Behind the tilting camera on a robot's arm, a closed room holds the cable splices and a pressure switch of 10 x 10 x 8 mm. Design its housing. x is forward from the arm's pivot, y from the middle to the near side, z up from the pivot's axis.

- It closes against a flat aluminium face at x 73, 45 wide, from z 20 to 48, with M3 threads at z 42, 8 either side. Flange sealant goes between. A 5 mm hole in the face, at y -12 and z 31.5, leads the wires on to the camera; it must open into the room.
- It needs an M8 x 1 cable gland on the far side, an M5 gas valve, and a 3 mm lamp visible from behind.
- With the arm upright it sweeps past the robot's nose: behind x 56, nothing may stand above z 31.5.
- Hoses and leads pass on both sides there; leave them the space outside 14.5 from the middle. The hoses' clip, x 42.5 to 71 and up to z 26, stands 21.5 from the middle on the far side.
- Stay above z 20 and in front of x 35.
- 0.5 bar inside, sewage outside; 40 a year.

The room needs little depth, but the valve must be reachable from behind, where there is hardly any height. So the can has two steps. The front part, x 56.5 to 73, is round with a 21 mm radius and holds the room, 30 x 14.5 and 12.5 deep. The tail reaches back to x 38, only 28 wide and up to z 30.5, so it clears the nose and the passing hoses.

It is milled from 6061 bar and black anodised, so it stays light on the arm and reflects little lamp light. The room's corners have a 5.5 mm radius for a stiff cutter.

The gas valve sits in the tail's end, with a drilled way to the room. The lamp shines through the step above it. The gland leans 60° from upright to the far side, where about 4 mm of wall holds its thread.

Gas pushes with 409 mm² x 0.05 = 20 N, little for two M3 screws. Both lie above the room, so the lower edge relies on the sealant.

The part in CadQuery (millimetres):

```python
"""Camera can."""

import cadquery as cq

GEARBOX_Z = (-46.5, 17)
SHOE_T, CAN_X, CAN_R, CAN_Z, CAN_ROOM_X, CAN_GRIP, CAN_ENTRY_ANGLE = 3, (38, 73), 21, 28, 60.5, 14, 60
CAN_STEP, CAN_TAIL_Y = (56.5, 30.5), 14  # the can's tail is cut down, so that it passes the nose as the head rolls with the arm right up
CAMERA_BASE = GEARBOX_Z[1] + SHOE_T
SIDES = (-1, 1)


def block(x0, x1, y0, y1, z0, z1):
    return cq.Workplane("XY", origin=(x0, y0, z0)).box(x1 - x0, y1 - y0, z1 - z0, centered=False)


x0, x1 = CAN_X
can = (
    cq.Workplane("YZ", origin=(x0, 0, CAN_Z))
    .circle(CAN_R)
    .extrude(x1 - x0)
    .faces(">X")
    .edges()
    .chamfer(1.8)
    .cut(block(x0, x1, -CAN_R, CAN_R, 0, CAMERA_BASE))
    .cut(block(x0, CAN_STEP[0], -CAN_R, CAN_R, CAN_STEP[1], CAN_Z + CAN_R))
)
for y in (-CAN_TAIL_Y - CAN_R, CAN_TAIL_Y):
    can = can.cut(block(x0, CAN_STEP[0], y, y + CAN_R, 0, CAN_STEP[1]))

room = block(CAN_ROOM_X, x1, -15, 15, CAMERA_BASE + 3, 37.5).edges("|X").fillet(5.5)
can = can.cut(room)

# cable entry: a flat seat and an M8 x 1 thread
entry = (
    cq.Workplane("XY", origin=(64.6, 0, CAN_Z))
    .transformed(rotate=(CAN_ENTRY_ANGLE, 0, 0))
    .transformed(offset=(0, 0, CAN_R - 1.1))
)
can = can.cut(entry.circle(13 / 2).extrude(2)).cut(entry.circle(8 / 2).extrude(-8))

# M3 screws and the lamp, from the step
can = (
    can.copyWorkplane(cq.Workplane("ZY", origin=(CAN_STEP[0], 0, 0)))
    .pushPoints([(42, s * 8) for s in SIDES])
    .cboreHole(3.4, 6, x1 - CAN_STEP[0] - CAN_GRIP, x1 - CAN_STEP[0])
    .pushPoints([(35, 0)])
    .hole(3.1, CAN_ROOM_X - CAN_STEP[0])
)

# M5 valve, its tap drill open to the room
can = (
    can.copyWorkplane(cq.Workplane("ZY", origin=(x0, 0, 0)))
    .pushPoints([(26, 0)])
    .hole(5, 7)
    .pushPoints([(26, 0)])
    .hole(5 - 0.8, CAN_ROOM_X - x0)  # the camera is filled with gas on its own
)

result = can
```
